Design the arm that pushes an RC truck's steering link and rides up on a cam when a wheel is struck. The datum is the underside of the cam hub.

- Hub: nylon, 8.5 mm across, four crowned V lobes from 2.2 up to 4.1, hole 4.6. One lobe points along the arm. The arm turns 18° and lifts 1.2 mm on it, dry.
- Spring: 6.5 mm outside, 7.9 long when fitted, under a screw collar at 12.5. Force 59 to 113 N.
- Screw: 3.0 mm shank that guides the arm; above 5.8 it is 3.8 mm thick and ends the lift.
- Link: 2.4 mm stud, 12.5 mm from the axis, on a face at 4.4. Push 47 N sideways.
- Free space round the axis, away from the arm: 10 mm across.
- The servo's top is 1.2 mm below the datum.

The spring's length puts the floor of its pocket at 12.5 − 7.9 = 4.6 mm. The hub's lobes reach 4.1 and need 0.1 of clearance, so the floor over each notch is only 0.4 mm thick. A sleeve round the bore, 4.3 mm across, ties the arm's lobes together and runs clear inside the hub's hole.

Acetal slides dry on the nylon and is tough, and a straight-pull mould forms cam, pocket and eye together. The barrel is 8.45 mm across with walls of 0.7 to 0.8 mm. The bore of 3.12 mm runs on the shank.

The lever is 3 mm thick and leaves the barrel through a taller block. Just beyond the block it is 5.7 mm wide: 47 × 6.25 = 294 N·mm, about 20 MPa. The worst corner, at the barrel, is estimated at 56 MPa with the arm lifted, against a yield of 65. That is the weak spot to test.

CAD program (FreeCAD, mm):

```python
"""Saver arm."""

import FreeCAD as App
import Part
from FreeCAD import Vector
from math import acos, asin, atan, cos, degrees, hypot, radians, sin, tan

DRAFT = 0.6
SHUT_OFF = 3
BARREL_D = 8.5
BARREL_TOP = 10.5
GIVE, LIFT = 18, 1.2  # degrees by which a blow turns the arm, and its lift there: all that this spring has room for
LOBES, CAM_Z, OVERLAP, TIP_GAP = 4, 2.2, 0.6, 0.1  # CAM_Z: the valleys; OVERLAP: what still engages at full lift
CAM_H = LIFT + OVERLAP + 2 * TIP_GAP
CAM_BORE, HUB_CLEAR_D = 4.6, BARREL_D + 0.6  # hole inside the hub's lobes, and the arm's room round the hub
SLEEVE_D = CAM_BORE - 0.3  # a sleeve round the arm's bore ties its lobes together, and runs clear in that hole
CAM_R, FLANK_R = (CAM_BORE + BARREL_D) / 4, 3.5  # the flanks' mid radius, and their crown there
SEAT_Z, SEAT_D = 4.6, 6.8  # spring pocket
BLOCK_Y, BLOCK_HIGH, BLOCK_LOW, BLOCK_ROUND = 6.2, 9.7, 7.4, 1.4  # block that leads from the barrel down to the arm
ARM_Z0, ARM_Z1, ARM_ROOT_W, ARM_NECK_W = 1.4, 4.4, 6.4, 4.8
ARM_ROUND, ARM_BLEND, HEEL = 0.5, 0.9, 1
REACH, EYE_D, EYE_Z0 = 12.5, 6.2, 0.4
EYE_HOLE = 2.4  # for the steering link's ball stud or shoulder screw
ARM_BORE = 3.12


def peg(d, z0, z1, at=(0, 0)):
    """Round boss or cored hole along z: d across at z0, narrowing toward z1."""
    height = abs(z1 - z0)
    wide, narrow = d / 2, d / 2 - height * tan(radians(DRAFT))
    if z1 > z0:
        return Part.makeCone(wide, narrow, height, Vector(*at, z0))
    return Part.makeCone(narrow, wide, height, Vector(*at, z1))


def outline(corners):
    """Flat face with straight sides, from its corners and the radius that rounds each."""
    edges, ends = [], []
    for k, (corner, radius) in enumerate(corners):
        back = (corners[k - 1][0] - corner).normalize()
        ahead = (corners[(k + 1) % len(corners)][0] - corner).normalize()
        half = back.getAngle(ahead) / 2
        start = corner + back * (radius / tan(half))
        end = corner + ahead * (radius / tan(half))
        if radius:
            middle = corner + (back + ahead).normalize() * (radius / sin(half) - radius)
            edges.append(Part.Arc(start, middle, end).toShape())
        ends.append((start, end))
    for k in range(len(ends)):
        edges.append(Part.LineSegment(ends[k - 1][1], ends[k][0]).toShape())
    return Part.Face(Part.Wire(Part.sortEdges(edges)[0]))


def cam_flank():
    """Angles and rises up a flank. Unrolled at mid radius, it is two arcs that meet where it is steepest; each gives half the lift."""
    run = CAM_R * radians(GIVE)
    steepest = atan(LIFT / run) + asin(hypot(run, LIFT) / (4 * FLANK_R))
    points = []
    for k in range(-4, 5):
        rise = CAM_H * k / 8
        aside = FLANK_R * (sin(steepest) - sin(acos(cos(steepest) + abs(rise) / FLANK_R)))
        points.append((90 / LOBES + degrees(aside / CAM_R) * (1 if k > 0 else -1), CAM_H / 2 + rise))
    return points


def cam_section(angle, rise):
    """Upright rectangle that runs outward at this angle, as high as the cam face there."""
    outward = Vector(cos(radians(angle)), sin(radians(angle)), 0)
    near, far, top = outward, outward * (1 + BARREL_D), Vector(0, 0, CAM_Z + rise)
    return Part.makePolygon([near, far, far + top, near + top, near])


def cam_crown():
    """All that lies under the cam face. One lobe points along the arm, so that no notch lies at a corner of the arm's root."""
    up = cam_flank()
    down = [(360 / LOBES - angle, rise) for angle, rise in reversed(up)]
    valley, tip, middle = [(-up[0][0], 0), up[0]], [up[-1], down[0]], len(up) // 2
    lobe = []
    for stretch in (valley, up[:middle + 1], up[middle:], tip, down[:middle + 1], down[middle:]):
        lobe.append(Part.makeLoft([cam_section(angle, rise) for angle, rise in stretch], True, False))
    crown = []
    for k in range(LOBES):
        turn = -90 + 180 / LOBES + k * 360 / LOBES
        crown += [piece.rotated(Vector(0, 0, 0), Vector(0, 0, 1), turn) for piece in lobe]
    return crown[0].multiFuse(crown[1:])


def hub_room():
    """What the hub sweeps under the arm. It stands clear of the arm's tips, so that only the flanks bear, and rounds the arm's heel."""
    foot, mouth = HUB_CLEAR_D / 2, ARM_Z0 - 0.01
    swept = cam_crown().fuse(peg(2 * BARREL_D, -1, CAM_Z + TIP_GAP))
    section = outline([
        (Vector(0, 0, 0), 0),
        (Vector(foot + 2 * HEEL, 0, 0), 0),
        (Vector(foot + 2 * HEEL, 0, mouth), 0),
        (Vector(foot, 0, mouth), HEEL),
        (Vector(foot - (SEAT_Z - ARM_Z0) * tan(radians(SHUT_OFF)), 0, SEAT_Z), 0),
        (Vector(0, 0, SEAT_Z), 0),
    ])
    swept = swept.common(section.revolve(Vector(0, 0, 0), Vector(0, 0, 1), 360))
    return swept.cut(peg(SLEEVE_D, SEAT_Z, CAM_Z + TIP_GAP))


def lever_level(z):
    """Corners of the arm's drafted plan at height z."""
    inset = (z - ARM_Z0) * tan(radians(DRAFT))
    slope = (ARM_ROOT_W - ARM_NECK_W) / 2 / (root + REACH)
    aside = inset * hypot(1, slope)
    at_root = ARM_ROOT_W / 2 - slope * inset - aside
    at_neck = ARM_NECK_W / 2 + slope * inset - aside
    return [Vector(-at_root, root - inset, z), Vector(-at_neck, -REACH + inset, z),
            Vector(at_neck, -REACH + inset, z), Vector(at_root, root - inset, z)]


eye, root, waist = (0, -REACH), -BARREL_D / 5, ARM_Z0 + ARM_ROUND

# block and arm in one, with flush sides
low, high = lever_level(ARM_Z0), lever_level(BARREL_TOP)
walls = [low, high] + [[low[k - 1], low[k], high[k], high[k - 1]] for k in range(4)]
lever = Part.Solid(Part.Shell([Part.Face(Part.makePolygon(wall + wall[:1])) for wall in walls]))
side = outline([
    (Vector(-ARM_ROOT_W, 0, BLOCK_HIGH), 0),
    (Vector(-ARM_ROOT_W, -BARREL_D / 3, BLOCK_HIGH), BLOCK_ROUND),
    (Vector(-ARM_ROOT_W, -BLOCK_Y, BLOCK_LOW), BLOCK_ROUND),  # knee
    (Vector(-ARM_ROOT_W, -BLOCK_Y - 0.05, ARM_Z1), ARM_ROUND),  # armpit
    (Vector(-ARM_ROOT_W, -REACH, ARM_Z1), 0),
    (Vector(-ARM_ROOT_W, -REACH, ARM_Z0), 0),
    (Vector(-ARM_ROOT_W, 0, ARM_Z0), 0),
])
lever = lever.common(side.extrude(Vector(2 * ARM_ROOT_W, 0, 0))).removeSplitter()
# upper edges of both flanks
lever = lever.makeFillet(ARM_BLEND, [e for e in lever.Edges if e.BoundBox.ZMin > waist and e.BoundBox.XLength < 1])
# long edges underneath
lever = lever.makeFillet(ARM_ROUND, [e for e in lever.Edges
                                     if e.CenterOfMass.z < ARM_Z0 + 0.01 and e.Length > REACH / 2])

boss = peg(EYE_D, waist, ARM_Z1, eye).fuse(peg(EYE_D, waist, EYE_Z0, eye)).removeSplitter()
rims = [e for e in boss.Edges if e.BoundBox.ZMax < EYE_Z0 + 0.01 or e.BoundBox.ZMin > ARM_Z1 - 0.01]
boss = boss.makeFillet(ARM_ROUND, rims)

arm = lever.fuse(boss).removeSplitter()
arm = arm.fuse(peg(BARREL_D - 0.05, CAM_Z, BARREL_TOP)).removeSplitter()
arm = arm.cut(peg(SEAT_D + 2 * (BARREL_TOP - SEAT_Z) * tan(radians(DRAFT)), BARREL_TOP, SEAT_Z))
arm = arm.cut(Part.makeCylinder(ARM_BORE / 2, SEAT_Z - ARM_Z0, Vector(0, 0, ARM_Z0)))
arm = arm.cut(hub_room())
arm = arm.cut(peg(EYE_HOLE + 0.05, EYE_Z0, ARM_Z1, eye))

result = arm.removeSplitter()
Part.show(result)
```
